In each pole of a 250 A circuit breaker the current passes through a heater, which warms a bimetal blade that trips on overload. Three per breaker, 60,000 a year.

Axes: fixing screw x = y = 0, its seat z = 0, contacts toward +y, mm.

- Resistance about 140 µΩ; it reaches 115 °C.
- Current enters from a copper fork: prong tops at z = 5, |x| = 17.5 to 30, y = -43.5 to -28. Between the prongs at least 24 is free as far as y = -46.5.
- The blade, 24 wide, stands with its back at y = -41.5 from z = 6.5 up, on 3 mm rivets at x = ±5, z = 11.5.
- Current leaves at the screw, where a copper terminal is brazed on top. It has an 8.4 mm hole round the screw.
- A magnetic yoke, 24 wide inside, is riveted below at y = -27 and -15 (4 mm rivets). All the current must pass through it.
- The M5 screw comes from below and rises 4.3 above the seat.

The heater must turn 250² × 140 µΩ = 8.8 W into heat right behind the blade. Brass gives this in a sturdy section: about 130 mm of path over 60 mm² makes 6.2 × 10⁻⁵ × 130 / 60 = 134 µΩ. Copper of the same shape would give little more than a quarter.

It is 3 mm sheet, pierced and folded in a progressive die, then silvered after brazing. The shape is an E. Two outer legs, 12 mm wide, climb from the prongs. A bridge 10 mm high joins them to a 20 mm middle leg, which comes down behind the blade. The sections are 72, 60 and 60 mm², so most of the path heats evenly.

The middle foot lies 5 mm lower than the outer feet. It passes between the prongs and then through the yoke, with 2 mm free each side.

A collar drawn up 1.5 mm round the screw hole lets all 4.3 mm of screw engage, where plain sheet would give 3 mm. It is 6.5 mm outside and takes 29 mm³ of brass; its 4.2 mm core hole yields at most 42 mm³. A collar 8 mm outside and 2 mm high would centre the terminal by its 8.4 mm hole, but would take 73 mm³. So the brazing jig centres the terminal, with 0.95 mm free round the collar.

CAD program (FreeCAD, mm):

```python
"""Heater. The current climbs its outer legs, comes down behind the bimetal and leaves through the yoke: 140 micro-ohms.

Here the fixing screw is at x = 0, y = -30, and its seat at z = 19."""

from math import sqrt
import FreeCAD as App
import Part
from FreeCAD import Vector

SEAT = 19
COPPER_T = 5
PRONG_X = (17.5, 30)
PRONG_U = (58, 73.5)
COLLAR_M5 = (6.5, 1.5)  # outside, high: no more brass than the core hole yields
HEATER_U, HEATER_T, HEATER_W, HEATER_TOP, HEATER_END, HEATER_SCREW_U, LEG_W, BRIDGE_W = -74.5, 3, 20, 70, -23.5, -30, 12, 10
BIMETAL_U = HEATER_U + HEATER_T
BLADE_RIVET = (5, 30.5)
BLADE_RIVET_D = 3
RIVETS_U = (-57, -45)
RIVET_D = 4
COPPER_TOP = SEAT + COPPER_T


def outline(*corners):
    """A polygon; a square corner's third number is its radius."""
    points = [Vector(c[0], c[1], 0) for c in corners]
    radii = [c[2] if len(c) == 3 else 0 for c in corners]
    edges = []
    for i, (point, radius) in enumerate(zip(points, radii)):
        before, after = points[i - 1], points[(i + 1) % len(points)]
        toward, onward = (point - before).normalize(), (after - point).normalize()
        start = point - toward * radius
        edges.append(Part.LineSegment(before + toward * radii[i - 1], start).toShape())
        if radius:
            middle = point + (onward - toward) * (radius * (1 - sqrt(0.5)))
            edges.append(Part.Arc(start, middle, point + onward * radius).toShape())
    return Part.Face(Part.Wire(edges))


HEATER_WEB = App.Placement(Vector(0, HEATER_U, 0), App.Rotation(Vector(-1, 0, 0), Vector(0, 0, 1), Vector(0, 1, 0)))
BLADE_RIVETS = [(s * BLADE_RIVET[0], BLADE_RIVET[1]) for s in (-1, 1)]

t, half, leg = HEATER_T, PRONG_X[1], PRONG_X[1] - LEG_W / 2
slot = half - LEG_W - HEATER_W / 2
crotch = HEATER_TOP - BRIDGE_W - slot / 2

web = outline((-half, crotch), (half, crotch), (half, HEATER_TOP, 13), (-half, HEATER_TOP, 13)).extrude(Vector(0, 0, t))
web = web.cut([Part.makeCylinder(slot / 2, t, Vector(s * (HEATER_W + slot) / 2, crotch, 0)) for s in (-1, 1)])
web = web.transformed(HEATER_WEB.toMatrix())

legs = []
for x, wide, h, end in ((0, HEATER_W, SEAT, HEATER_END), *[(s * leg, LEG_W, COPPER_TOP, -PRONG_U[0] - 1) for s in (-1, 1)]):
    profile = outline((HEATER_U, h, 2 * t), (end, h), (end, h + t), (BIMETAL_U, h + t, t), (BIMETAL_U, crotch), (HEATER_U, crotch))
    side = App.Placement(Vector(x - wide / 2, 0, 0), App.Rotation(Vector(0, 1, 0), Vector(0, 0, 1), Vector(1, 0, 0)))
    legs.append(profile.extrude(Vector(0, 0, wide)).transformed(side.toMatrix()))

# A tapped collar drawn up out of the sheet
collar_d = 5
collar = Part.makeCylinder(COLLAR_M5[0] / 2, COLLAR_M5[1], Vector(0, HEATER_SCREW_U, SEAT + t))
heater = web.multiFuse(legs + [collar]).removeSplitter()

holes = [Part.makeCylinder((BLADE_RIVET_D + 0.1) / 2, t, Vector(x, HEATER_U, z), Vector(0, 1, 0)) for x, z in BLADE_RIVETS]
holes += [Part.makeCylinder((RIVET_D + 0.1) / 2, t, Vector(0, u, SEAT)) for u in RIVETS_U]
holes.append(Part.makeCylinder(collar_d / 2, t + COLLAR_M5[1], Vector(0, HEATER_SCREW_U, SEAT)))
heater = heater.cut(holes).removeSplitter()

result = heater
Part.show(result)
```
